Above the lamps of a bench instrument, part of the roof lifts off together with a side cover. This piece is that part of the roof. Datum: x right from the middle, y back from the front edge, z up from the bench, in mm.

- It fills the roof from x 55 to 165 and y 301 to 501, flush with the fixed roof: about z 241 at x 55, falling to z 229 at x 165, and 3 to 6 mm lower at the back edge.
- The side cover has two screw bosses ending at x 165, at y 335 (z about 213) and y 465 (z about 211), for 2.9 x 9.5 tapping screws driven outward.
- The fixed roof has two ledges, 2.5 thick with tops at z 231, each with a 4.2 mm hole, at x 60, y 340 and 450. They must locate the free edge.
- It lifts straight up by hand and must not jam.
- The lamp house below reaches z 182.5. Flame class V-0.
- Yearly need: 3,000.

The free edge needs locating but no screw, because the side cover is fastened separately. Two pegs do it: 3.6 mm at the root, 4 mm long and tapered 4°, they find the 4.2 mm holes as the cover comes down. Shoulders above them rest on the ledges.

The piece is injection-moulded in PC-ABS V0, 3 mm thick, in a mould that opens vertically. Two tabs, 2.5 mm thick, hang down at x 165 for the screws. A round hole there would need a slide, so each tab is a fork, open at the bottom, which the mould forms directly.

Three edges slope inward by 0.6° toward the top, so that the mould releases them. The fourth, at x 165, is upright, but at 2.5 mm high it comes away without a slope. The tapered pegs come free as soon as the cover rises.

The part in CadQuery (millimetres):

```python
"""Lamp cover top."""

import math
import cadquery as cq

DEPTH = 501
WALL = 3
GAP = 0.8
DRAFT = 0.6
LEFT, RIGHT, SPLIT = -171, 165, -35  # left and right edges of the whole roof, and an x between them where its arch is given
SEAM_Z = 161
ARCH_Y = (-25, 50, 125, 200, 300, 400, 510)  # each row below is an x, then the heights at these depths
CROWN = [(-180, 152, 194.5, 225, 240, 243, 242, 236), (SPLIT, 152, 193, 222, 237, 243.5, 243, 237), (175, 153, 186, 214, 227.5, 233.5, 233, 228)]
EDGE = (146, 181, 209, 223, 228.5, 229.5, 225)  # heights along the roof's right edge
HATCH_X = 55
HATCH_Y = 301
TABS = (335, 465)
TAB_T = 2.5
TAB_DROP = 16
LEDGES, LEDGE_Z = [(HATCH_X + 5, 340), (HATCH_X + 5, 450)], 231


def tan(angle):
    return math.tan(math.radians(angle))


def pegs(r1, r2, length, way):
    """Round bosses at the ledges, from one radius to the other along their way."""
    cone = cq.Solid.makeCone(r1, r2, length, cq.Vector(0, 0, 0), cq.Vector(0, 0, way))
    return cq.Workplane("XY", origin=(0, 0, LEDGE_Z)).pushPoints(LEDGES).eachpoint(lambda loc: cone.moved(loc), True)


def prism(x, y, z, height, inset):
    """A block that narrows upwards by the draft."""
    width, length = x[1] - x[0] - 2 * inset, y[1] - y[0] - 2 * inset
    narrowing = 2 * height * tan(DRAFT)
    return (
        cq.Workplane("XY", origin=((x[0] + x[1]) / 2, (y[0] + y[1]) / 2, z))
        .rect(width, length)
        .workplane(offset=height)
        .rect(width - narrowing, length - narrowing)
        .loft(ruled=True)
    )


def skin(rows, drop=0, to=0):
    """All between the arched surface through the rows and the height `to`."""
    wires = []
    for x, *heights in rows:
        arch = [(y, z - drop) for y, z in zip(ARCH_Y, heights)]
        wires.append(
            cq.Workplane("YZ", origin=(x, 0, 0))
            .spline(arch, parameters=ARCH_Y)
            .lineTo(ARCH_Y[-1], to)
            .lineTo(ARCH_Y[0], to)
            .close()
            .val()
        )
    return cq.Workplane(obj=cq.Solid.makeLoft(wires))


def under_edge(drop):
    return skin([(-260, *EDGE), (260, *EDGE)], drop)


def tab_z(y):
    arch = cq.Edge.makeSpline([cq.Vector(0, *p) for p in zip(ARCH_Y, EDGE)], parameters=ARCH_Y)
    return arch.positionAt(y, mode="parameter").z - TAB_DROP


def dome(inset):
    """The body of the whole roof."""
    body = prism((LEFT, RIGHT + 6.5), (0, DEPTH + GAP), SEAM_Z - 6, 95, inset)
    slope = skin([(RIGHT + dx, *(z - 0.7 * dx for z in EDGE)) for dx in (-20, 12)], inset * 1.2, 300)
    return body.intersect(skin(CROWN, inset * 1.07)).cut(slope)


def canopy():
    """The roof's shell, from the middle to its right edge."""
    return (
        dome(0)
        .cut(dome(WALL))
        .intersect(cq.Workplane("XY").box(RIGHT, 510, 250, centered=False))
        .cut(under_edge(2.5))
    )


def tab(y, height):
    """A forked tab that hangs from the top, with its screw's axis along x."""
    origin = (RIGHT, y, tab_z(y))
    slope = tan(DRAFT)
    side = (
        cq.Workplane("XZ", origin=origin)
        .polyline([(-6 * slope, -6), (height * slope, height), (-TAB_T - height * slope, height), (-TAB_T + 6 * slope, -6)])
        .close()
        .extrude(8, both=True)
    )
    fork = (
        cq.Workplane("YZ", origin=origin)
        .moveTo(-6, -5)
        .lineTo(-1.8, -5)
        .lineTo(-1.6, 0)
        .threePointArc((0, 1.6), (1.6, 0))
        .lineTo(1.8, -5)
        .lineTo(6, -5)
        .lineTo(7, height)
        .lineTo(-7, height)
        .close()
        .extrude(TAB_T + 2, both=True)
    )
    return fork.intersect(side)


# The lamp cover's part of the top
hatch_top = prism((HATCH_X, 180), (HATCH_Y, 520), 200, 50, 0.05)

result = (
    tab(TABS[0], 30)
    .union(tab(TABS[1], 30))
    .union(pegs(2.6, 2.6 + 15 * tan(DRAFT), 15, 1))
    .intersect(dome(WALL / 2))
    .union(pegs(1.8, 1.8 - 4 * tan(4), 4, -1))
    .union(canopy())
    .intersect(hatch_top)
)
```
